Design the shaft of a small brushless motor that drives a mower's gearbox. Its pinion end is the datum, and these parts sit on it:

- steel pinion, 3 mm bore, 0 to 8 mm
- ball bearing 5 x 16 x 5, 14.7 to 19.7 mm, pushed rearward by a 20 N spring
- rotor core, 6 mm bore, 28.2 to 40.2 mm
- ball bearing 5 x 16 x 5, 42.7 to 47.7 mm, which locates the rotor
- sensor magnet, 4.05 mm bore, 50.0 to 52.5 mm, glued

Pinion, core and bearings must not slip or wander along the shaft. The magnet on the core turns only 0.5 mm from the stator, so all seats must run true to each other.

Speed is 3,560 rpm both ways, and peak torque at the pinion is 61 mN m. The bearing inner rings are 8.5 mm outside. Temperatures reach about 100 °C. We make 30,000 a year.

The parts set the order of diameters, and the shaft steps down from one thick place toward both ends. Each part then slides on from its own end and stops at a shoulder.

The thickest place is 7 mm in diameter, from 19.7 to 28.2 mm. It stops the front bearing on one side and the core on the other, and it is the bar's own size, so no stock is turned off there. The core's seat runs on to 42.7 mm, where its 0.5 mm step stops the rear bearing.

Pinion and core seats are 3.01 and 6.01 mm, for a light press of 0.01 mm. The bearing seats are 5 mm and the magnet's tail is 4 mm, which leaves 0.05 mm for glue.

Pinion, core and bearing seats are ground to js5, within 0.003 mm of size. The bearings' bores are up to 0.008 mm under 5 mm, so their fit runs from 0.0025 mm loose to 0.0105 mm tight, mostly a light press. A ring that goes on without force could creep, and is changed for a tighter one. The spring keeps both inner rings against their shoulders.

Torque is no problem: 16 x 61 / (π x 3.01³) = 11 MPa in the thin nose. Accuracy is, so the shaft is turned from 42CrMo4 with stock left on, hardened, and ground on every seat. Chamfers of 0.3 mm start the pinion and both bearings straight.

CAD program (build123d, mm):

```python
"""Rotor shaft. Its pinion end is z = 0, and Z runs toward the sensor magnet.

Names that end in _AT are stations from the gearbox's mounting face; less PINION_AT, they are places on the shaft.
"""

import math
from build123d import *

LIGHT_PRESS = 0.01
PINION_L = 8
SECOND_FACE = 8
THIRD_FACE = 10
OUTPUT_CARRIER_T, SECOND_CARRIER_T, FIRST_CARRIER_T = 6, 4, 5
CARRIER_BOSS_H = 0.6
DISC_T = 0.5
FLOAT = 0.1  # end play between neighbours in the gear train
COLLAR_L = 18
SPIGOT_L = 6
COLLAR_END = COLLAR_L + SPIGOT_L
OUTPUT_CARRIER_AT = COLLAR_END + CARRIER_BOSS_H
THIRD_PLANETS_AT = OUTPUT_CARRIER_AT + OUTPUT_CARRIER_T + FLOAT
SECOND_CARRIER_AT = THIRD_PLANETS_AT + THIRD_FACE + DISC_T + 2 * FLOAT
SECOND_PLANETS_AT = SECOND_CARRIER_AT + SECOND_CARRIER_T + FLOAT
FIRST_CARRIER_AT = SECOND_PLANETS_AT + SECOND_FACE + DISC_T + 2 * FLOAT
FIRST_PLANETS_AT = FIRST_CARRIER_AT + FIRST_CARRIER_T + FLOAT
PINION_AT = FIRST_PLANETS_AT + 1  # 1 mm behind the front faces of the planets that the pinion drives
STACK_AT = 88.5
ROTOR_BEARING = (5, 16, 5, 8.5, 2.8, 7)  # 625
FRONT_BEARING_AT, REAR_BEARING_AT = 75, 103
NOSE_D, SHOULDER_D, CORE_BORE, TAIL_D = 3, 7, 6, 4
SENSOR_MAGNET_T = 2.5
SENSOR_MAGNET_AT = 110.3


def chamfered(profile):
    """The profile's corner points, with each chamfer worked out."""
    points = []
    for k, (r, z, *size) in enumerate(profile):
        if not size:
            points.append((r, z))
            continue
        for other in (profile[k - 1], profile[(k + 1) % len(profile)]):
            share = size[0] / math.dist((r, z), other[:2])
            points.append((r + (other[0] - r) * share, z + (other[1] - z) * share))
    return points


def half_section(profile):
    """A turned profile as a sketch in the XZ plane."""
    with BuildSketch(Plane.XZ) as section:
        with BuildLine():
            Polyline(chamfered(profile), close=True)
        make_face()
    return section.sketch


NOSE_R, CORE_SEAT_R = (NOSE_D + LIGHT_PRESS) / 2, (CORE_BORE + LIGHT_PRESS) / 2
ROTOR_SHAFT_PROFILE = [
    (0, 0), (NOSE_R, 0, 0.3), (NOSE_R, PINION_L), (ROTOR_BEARING[0] / 2, PINION_L, 0.3),
    (ROTOR_BEARING[0] / 2, FRONT_BEARING_AT + ROTOR_BEARING[2] - PINION_AT), (SHOULDER_D / 2, FRONT_BEARING_AT + ROTOR_BEARING[2] - PINION_AT),
    (SHOULDER_D / 2, STACK_AT - PINION_AT), (CORE_SEAT_R, STACK_AT - PINION_AT), (CORE_SEAT_R, REAR_BEARING_AT - PINION_AT),
    (ROTOR_BEARING[0] / 2, REAR_BEARING_AT - PINION_AT), (ROTOR_BEARING[0] / 2, SENSOR_MAGNET_AT - PINION_AT, 0.3), (TAIL_D / 2, SENSOR_MAGNET_AT - PINION_AT),
    (TAIL_D / 2, SENSOR_MAGNET_AT + SENSOR_MAGNET_T - PINION_AT, 0.3), (0, SENSOR_MAGNET_AT + SENSOR_MAGNET_T - PINION_AT)]

with BuildPart() as shaft:
    revolve(half_section(ROTOR_SHAFT_PROFILE), Axis.Z)

result = shaft.part
```
